- Liquid tank of a spraying drone: 30 l, lifted out by hand without tools; 300 a year.
- Datum: mid-height of the frame, on its centre line; y aft, z up.
- Two beams carry it: inner faces at x ±135, 30 mm wide, tops at z 20. Cross members close the bay at y -243 and 43. Rubber buffers touch the tank at y -238 and 38.
- A battery stands behind, from y 61. A turn bar, 50 x 14 x 5 mm, centred at y 48 with its underside at z 90.5, must hold the tank down.
- Ground lies at z -560; keep 200 mm clear.
- Two filler caps with 70 mm mouths, reachable from either side. Drain cap: canister thread S60 x 6.
- Two outlets and a level sensor, in 22 mm holes near the floor in front, must lift out with the tank.
- Full landing load: 883 N. Farm chemicals, sun.

A hollow body with necks, ledges and a pocket, at 300 a year, suits rotomoulding: the mould is cheap, needs no core and leaves no seam to leak. HDPE resists farm chemicals, but plain HDPE turns brittle in the sun, so the powder is a UV-stabilised grade. The wall is 3.5 mm.

The tank hangs through the frame. A wide head rests on the beams, and a sump, tapering from 268 to 246 mm, drops between them. Some 23 x 190 mm of flat ledge on each beam keeps the landing load near 0.1 MPa. The floor at z -300 leaves over 220 mm to the ground, even under the drain cap.

A flute 26 mm deep, with a floor 104 mm wide, runs down the front. The outlets and the sensor lie in it, so they pass the cross member on the way out. A pocket 23 mm deep in the rear face takes the turn bar, which enters by 17 mm. Raised bands stiffen the sump's flat sides. The necks lean outward by 35°, toward whoever is filling. There are no baffles, so slosh needs a flight test.

The tank weighs over 30 kg when full, and its body alone offers no handhold: the rear pocket, 70 mm wide, is narrower than a hand, the steps in the brow open upward, and the beams close off the head's underside. So two blind stainless M6 inserts are moulded into the flat top at x ±60, y -100, and two loops of UV-stabilised polypropylene webbing, each 300 mm long, are bolted between them. Each insert carries about 160 N, and its 16 mm foot, under a 12 mm neck, presses on the HDPE with under 2 MPa. Full, the tank is a lift for two people, one loop each: the usual limit for one is 25 kg.

CAD program (build123d, mm):

```python
"""Tank, rotomoulded in UV-stabilised HDPE."""

import functools
import math
from collections import namedtuple
from build123d import *

Bore = namedtuple("Bore", "at along d depth thread reamed", defaults=[0, False])
UP, DOWN, RIGHT, LEFT, AFT, FORE = (Vector(v) for v in [(0, 0, 1), (0, 0, -1), (1, 0, 0), (-1, 0, 0), (0, 1, 0), (0, -1, 0)])
SIDES = (-1, 1)
ON_BASE = (Align.CENTER, Align.CENTER, Align.MIN)
HANGING = (Align.CENTER, Align.CENTER, Align.MAX)
PITCH = {3: 0.5, 4: 0.7, 5: 0.8, 6: 1, 14: 1.5, 16: 1, 36: 1, 52: 2}
STUB = 40
TANK_FRONT, TANK_REAR, TANK_HALF, TANK_WALL, TANK_R = -240, 40, 170, 3.5, 12
TANK_Y = (TANK_FRONT + TANK_REAR) / 2
TANK_TOP, TANK_BOTTOM, TANK_BROW, TANK_EAVE = 198, -300, 138, 136
SUMP_TOP, SUMP_BOTTOM, SUMP_R, SUMP_CORNER = 268, 246, 18, 16
BAND_SPAN, BAND_W, BAND_FLANK = 262, 90, (14, 30)  # a raised band stiffens each side of the sump
TANK_CORNER, SHOULDER_SLOPE, BROW_SLOPE = (65, 45), 35, 26
TANK_STEPS, TANK_STEP_W, STEP_H, STEP_SLOPE, STEP_R = [(-203, 141), (-136, 177)], 170, 28, 35, 6
NECK_X, NECK_D, NECK_H, NECK_BORE, NECK_R = 126, 90, 24, 70, 6
NECK_PITCH = 5
NECK_THREAD_H = 2
NECK_TIP = 1.2
NECK_FLANK = 30
NECK_THREAD_Z, NECK_HALF_TURNS, NECK_BREAK = 8.6, 3, 30
DRAIN_D = 55.5
DRAIN_BORE = 36
DRAIN_PITCH = 6
DRAIN_HALF_TURNS = 2
POCKET, POCKET_R, POCKET_DRAFT = (70, 24, 23), 6, 2  # in the rear face; the latch lies over its lower ledge
NECK_Z = TANK_EAVE + (TANK_HALF - NECK_X) * math.tan(math.radians(SHOULDER_SLOPE))
FLUTE_W, FLUTE_DEPTH, FLUTE_TOP, FLUTE_SLOPE, FLUTE_R = 104, 26, -50, 25, 7  # the fittings lie in it, and lift out with the tank
OUTLET_X, OUTLET_Z = 36, -278
BUSHING_HOLE = 22
LIFT_X, INSERT_NECK, INSERT_FOOT = 60, (12, 6), (16, 12)  # M6 inserts for the lifting loops: diameters, and the depths they reach
BATTERY = (240, 136, 280)
BATTERY_Z = -190
LATCH_Z = BATTERY_Z + BATTERY[2] + 0.5


def tan(degrees):
    return math.tan(math.radians(degrees))


def spot(place, *point):
    """A point of a piece, in the frame that the piece is placed in."""
    return (place * Pos(*point)).position


def way(place, direction):
    return spot(place, direction) - place.position


def both_halves(half):
    """A clockwise outline from its right half."""
    return half + [(-x, y) for x, y in reversed(half)]


def drills(bores):
    """What a list of holes takes away. Threads are plain; the tap drill runs on below them."""
    tools = []
    for bore in bores:
        mouth = Plane(bore.at, z_dir=bore.along)
        if bore.thread:
            tools.append(Solid.make_cylinder(bore.d / 2, bore.thread, mouth))
        tools.append(Solid.make_cylinder((bore.d - PITCH[bore.d] if bore.thread else bore.d) / 2, bore.depth, mouth))
    return tools


def turned(profile, axis=Axis.Z):
    """A solid of revolution from (diameter, station) points."""
    points = [(d / 2, 0, s) if axis == Axis.Z else (s, d / 2, 0) for d, s in profile]
    return Solid.revolve(Face(Wire.make_polygon(points)), 360, axis)


NECKS = [Pos(side * NECK_X, TANK_Y, NECK_Z) * Rot(Y=side * SHOULDER_SLOPE) for side in SIDES]
SUMP_FRONT = TANK_FRONT + 2
DRAIN = Pos(0, TANK_Y, TANK_BOTTOM) * Rot(Y=180)
TANK_MOUTHS = [Bore(spot(neck, 0, 0, NECK_H), way(neck, DOWN), d, NECK_H) for neck, d in zip([*NECKS, DRAIN], (NECK_BORE, NECK_BORE, DRAIN_BORE))]
TANK_BORES = [Bore((x, SUMP_FRONT + FLUTE_DEPTH, OUTLET_Z), AFT, BUSHING_HOLE, 2 * TANK_WALL) for x in (-OUTLET_X, OUTLET_X, 0)]


def tank_facets():
    """A point and the outward normal of each sloping face of the tank's head."""
    across, along = TANK_CORNER
    facets = [((0, TANK_FRONT, TANK_BROW), (0, -tan(BROW_SLOPE), 1)), ((0, TANK_REAR, TANK_BROW + 20), (0, 1, 1))]
    for side in SIDES:
        facets.append(((side * TANK_HALF, 0, TANK_EAVE), (side * tan(SHOULDER_SLOPE), 0, 1)))
        for end, y in zip(SIDES, (TANK_FRONT, TANK_REAR)):
            facets.append(((side * (TANK_HALF - across), y, 0), (side * along, end * across, 0)))
            facets.append(((side * TANK_HALF, y - end * along, TANK_EAVE - 34), (side, end * 0.65, 1)))
    return facets


def neck_helix(play, degrees, d=NECK_D, pitch=NECK_PITCH):
    """A stretch of a neck's trapezoidal thread; with play, the groove that takes it."""
    crest, tip, height = d / 2 + NECK_THREAD_H + play, NECK_TIP / 2, NECK_THREAD_H + 0.45
    half = tip + height * tan(NECK_FLANK)
    section = Face(Wire.make_polygon([(crest, 0, -tip), (crest - height, 0, -half), (crest - height, 0, half), (crest, 0, tip)]))
    return Solid.sweep(section, Wire(Edge.make_helix(pitch, pitch * degrees / 360, crest)), is_frenet=True).rotate(Axis.Z, NECK_BREAK / 2)


def neck_body(d, depth):
    with BuildPart() as neck:
        with Locations((0, 0, NECK_H - depth)):
            Cylinder(d / 2 - depth, NECK_H + 10, align=HANGING)
        fillet(neck.edges().sort_by(Axis.Z)[-1], NECK_R - depth)
        if depth:  # the wall rounds off inside the neck's root
            add(turned([(0, -depth - 1), (d - 0.8 * depth, -depth - 1), (d - 0.8 * depth, -depth), (d - 2.9 * depth, 0), (0, 0)]))
    return neck.part


@functools.cache
def tank_body(depth):
    """The tank's skin as a solid, or what lies that deep under it."""
    radius, flare = TANK_R - depth, STEP_H * tan(STEP_SLOPE) + depth * math.hypot(1, tan(STEP_SLOPE))
    wide, high, deep = POCKET
    with BuildPart() as pocket:
        with BuildSketch(Plane.XZ.offset(deep - POCKET_R - TANK_REAR)):
            with Locations((0, LATCH_Z + high / 2)):
                Rectangle(wide - 2 * POCKET_R, high - 2 * POCKET_R)
        extrude(amount=-deep, taper=-POCKET_DRAFT)
        offset(amount=POCKET_R + depth)
    with BuildPart() as head:
        with Locations((0, TANK_Y, STUB / 2 + TANK_R)):
            Box(2 * (TANK_HALF - TANK_R), TANK_REAR - TANK_FRONT - 2 * TANK_R, TANK_TOP - STUB / 2 - 2 * TANK_R, align=ON_BASE)
        for point, normal in tank_facets():
            split(bisect_by=Plane(point, z_dir=normal).offset(-TANK_R), keep=Keep.BOTTOM)
        offset(amount=radius)
        add(pocket.part, mode=Mode.SUBTRACT)
        fillet(head.edges(Select.NEW), POCKET_R - depth)
    with BuildPart() as flute:  # the hollow down the sump's front
        with BuildSketch(Plane.XZ.offset(FLUTE_R - SUMP_FRONT - FLUTE_DEPTH)):
            with Locations((0, FLUTE_TOP)):
                Rectangle(FLUTE_W, -TANK_BOTTOM, align=(Align.CENTER, Align.MAX))
        extrude(amount=2 * FLUTE_DEPTH, taper=-FLUTE_SLOPE)
        offset(amount=FLUTE_R + depth)
    with BuildPart() as bands:
        (rise, run), crest = BAND_FLANK, BAND_SPAN / 2 - SUMP_R
        with BuildSketch(Plane((0, TANK_Y, TANK_BOTTOM + SUMP_R))):
            Polygon(*both_halves([(crest - rise, -BAND_W / 2 - run), (crest, -BAND_W / 2), (crest, BAND_W / 2), (crest - rise, BAND_W / 2 + run)]))
        extrude(amount=-TANK_BOTTOM - SUMP_R)
        offset(amount=SUMP_R - depth)
    with BuildPart() as sump:
        with BuildSketch(Plane.XZ.offset(-TANK_Y)):
            Polygon(*reversed(both_halves([(SUMP_TOP / 2 - SUMP_R, STUB + SUMP_R), (SUMP_BOTTOM / 2 - SUMP_R, TANK_BOTTOM + SUMP_R)])), align=None)
        extrude(amount=TANK_Y - SUMP_FRONT - SUMP_R, both=True)
        chamfer(sump.edges().filter_by(lambda e: abs(e.tangent_at().Z) > 0.9), SUMP_CORNER)
        offset(amount=SUMP_R - depth)
        add(flute.part, mode=Mode.SUBTRACT)
        fillet(sump.edges(Select.NEW), FLUTE_R - depth)
        add(bands.part)
    with BuildPart() as step:  # the hollow of one step in the brow
        with BuildSketch(Plane.XY.offset(STEP_H)):
            with Locations((0, -STEP_H)):
                RectangleRounded(TANK_STEP_W + 2 * flare, 2 * (STEP_H + flare), 2 * STEP_R + flare)
        extrude(amount=-STEP_H - depth, taper=STEP_SLOPE)
        fillet(step.edges().group_by(Axis.Z)[0], STEP_R + depth)
    (slim, shoulder), (foot, floor) = INSERT_NECK, INSERT_FOOT
    seat = turned([(0, -floor - depth), (foot + 2 * depth, -floor - depth), (foot + 2 * depth, depth - shoulder),
                   (slim + 2 * depth, depth - shoulder), (slim + 2 * depth, 1), (0, 1)])
    filler, drain = neck_body(NECK_D, depth), neck_body(DRAIN_D, depth)
    with BuildPart() as body:
        add([head.part, sump.part])
        if depth:  # the wall rounds off over the ledges that rest on the beams
            waist = sump.part.intersect(Plane.XY.offset(STUB / 2 + 0.4 * depth)).face()
            add(extrude(waist, amount=depth, dir=UP, taper=-45,
                        mode=Mode.PRIVATE) & block((-TANK_HALF, TANK_HALF), (TANK_FRONT + 32, TANK_REAR - 32), (0, STUB)))
        with Locations([(0, y, z) for y, z in TANK_STEPS]):
            add(step.part, mode=Mode.SUBTRACT)
        with Locations([(side * LIFT_X, TANK_Y, TANK_TOP) for side in SIDES]):  # the wall closes round the moulded-in inserts
            add(seat, mode=Mode.SUBTRACT)
        with Locations(NECKS):
            add(filler)
        with Locations(DRAIN):
            add(drain)
        if not depth:  # the threads are broken at the parting line
            for places, d, pitch, count in ((NECKS, NECK_D, NECK_PITCH, NECK_HALF_TURNS), ([DRAIN], DRAIN_D, DRAIN_PITCH, DRAIN_HALF_TURNS)):
                half_turns = [Pos(Z=NECK_THREAD_Z + k * pitch / 2) * Rot(Z=180 * k) for k in range(count)]
                add([place * half * neck_helix(0, 180 - NECK_BREAK, d, pitch) for place in places for half in half_turns])
    return body.part


def block(x, y, z):
    """A box between two values on each axis."""
    return Solid.make_box(x[1] - x[0], y[1] - y[0], z[1] - z[0], Plane((x[0], y[0], z[0])))


skin, room = tank_body(0), tank_body(TANK_WALL)
with BuildPart() as tank:
    add(skin)
    add(room, mode=Mode.SUBTRACT)
    add(drills(TANK_MOUTHS + TANK_BORES), mode=Mode.SUBTRACT)

result = tank.part
```
